Background: the outside lever of an entry door turns in this round cover, which also takes the fixing screws, so that no screw shows on the landing.

Datum: the lever's axis on the floor of the door's recess, heights outward.

- Recess floor 55 mm in diameter. Two 10 mm holes at 19 mm either side of the axis go at least 8 mm deep.
- The lever's journal is 15.5 mm in diameter, from height 3.1 to 10.1 mm, where the lever's body begins.
- Two M4 screws come from the room side through those holes; their tips end at height 2 mm.
- A 200 N push on the lever loads the journal with about 420 N sideways.
- Bright chrome; indoor landing, wiped often.
- 2,000 a year.

The cover must hide the screws, bear the lever and look like the rest of the chromed hardware. A zinc die casting does all three, with 2 mm walls (4 mm at the raised ring in the middle) and 2° draft. It is tumbled and chromed.

The shell is 54 mm across and 8 mm high, with a 2 mm raised ring in the middle that ends 0.1 mm short of the lever. The bore runs from height 3 to 10 mm and is 15.85 mm at its narrow end. Its draft opens it to 16.3 mm at the lever, so the straight journal bears only near the narrow end. If 1 mm of its length carries the load, 420 N is 420 / (15.5 × 1) = 27 MPa. Zinc yields at about 200 MPa, so the bore holds, but its chrome will wear there first.

Two posts, 8 mm thick at the tip, reach 7 mm down into the door's holes. They are cored, drilled and tapped M4 from below, 10.5 mm deep, so the screws engage 9 mm. The drilling stops over 2 mm short of the outer face. A 0.5 mm radius at each post's root eases the casting there.

The part in CadQuery (millimetres):

```python
"""Outer rose."""

import math
import cadquery as cq

POINT = math.radians(59)  # half a drill's point
SCREW_X = 19
WALL, DRAFT, ROOT_R, ROSE_D, ROSE_T, ROSE_STEP, JOURNAL_D, JOURNAL_L, POST_L = 2, 2, 0.5, 54, 8, 2, 16, 7, 7
SCREWS = [(-SCREW_X, 0), (SCREW_X, 0)]


def cone(d0, d1, z0, z1):
    return cq.Workplane(obj=cq.Solid.makeCone(d0 / 2, d1 / 2, z1 - z0, cq.Vector(0, 0, z0), cq.Vector(0, 0, 1)))


def dome(d, tall, r):
    top_d = d - 2 * tall * math.tan(math.radians(DRAFT))
    return cone(d, top_d, 0, tall).edges(">Z").fillet(r)


def cap(d, tall, r):
    return dome(d, tall, r).cut(dome(d - 2 * WALL, tall - WALL, max(r - WALL, 0.5)))


def boss(d, z0, z1):
    """Drafted, d across at its free end z0."""
    return cone(d, d + 2 * (z1 - z0) * math.tan(math.radians(DRAFT)), z0, z1)


def stem(d, z0, ceiling):
    """A boss that hangs from a cap, with a radius at its root."""
    root = cq.Workplane("XY", origin=(0, 0, ceiling)).circle((d + 3) / 2).extrude(ROOT_R)
    return (
        boss(d, z0, ceiling)
        .union(root)
        .edges("%CIRCLE")
        .edges(cq.selectors.RadiusNthSelector(1))
        .fillet(ROOT_R)
    )


def rose():
    return (
        cap(ROSE_D, ROSE_T, 4)
        .union(cone(36, 36 - 2 * ROSE_STEP, ROSE_T, ROSE_T + ROSE_STEP))
        .union(stem(JOURNAL_D + 2 * WALL, ROSE_T + ROSE_STEP - JOURNAL_L, ROSE_T - WALL))
        .cut(boss(JOURNAL_D - 0.15, ROSE_T + ROSE_STEP - JOURNAL_L, ROSE_T + ROSE_STEP))
    )


ROSE_TAP = 10.5

# M4 posts that stand in the panel
screw_post = stem(8, -POST_L, ROSE_T - WALL)
screw_hole = (
    cq.Workplane("XZ", origin=(0, 0, -POST_L))
    .polyline([
        (0, 0),
        (2, 0),
        (2, ROSE_TAP),
        (3.3 / 2, ROSE_TAP),
        (3.3 / 2, ROSE_TAP + 1.2),
        (0, ROSE_TAP + 1.2 + 3.3 / 2 / math.tan(POINT)),
    ])
    .close()
    .revolve(360, (0, 0, 0), (0, 1, 0))
)

piece = rose()
for x, y in SCREWS:
    piece = piece.union(screw_post.translate((x, y, 0))).cut(screw_hole.translate((x, y, 0)))

result = piece
```
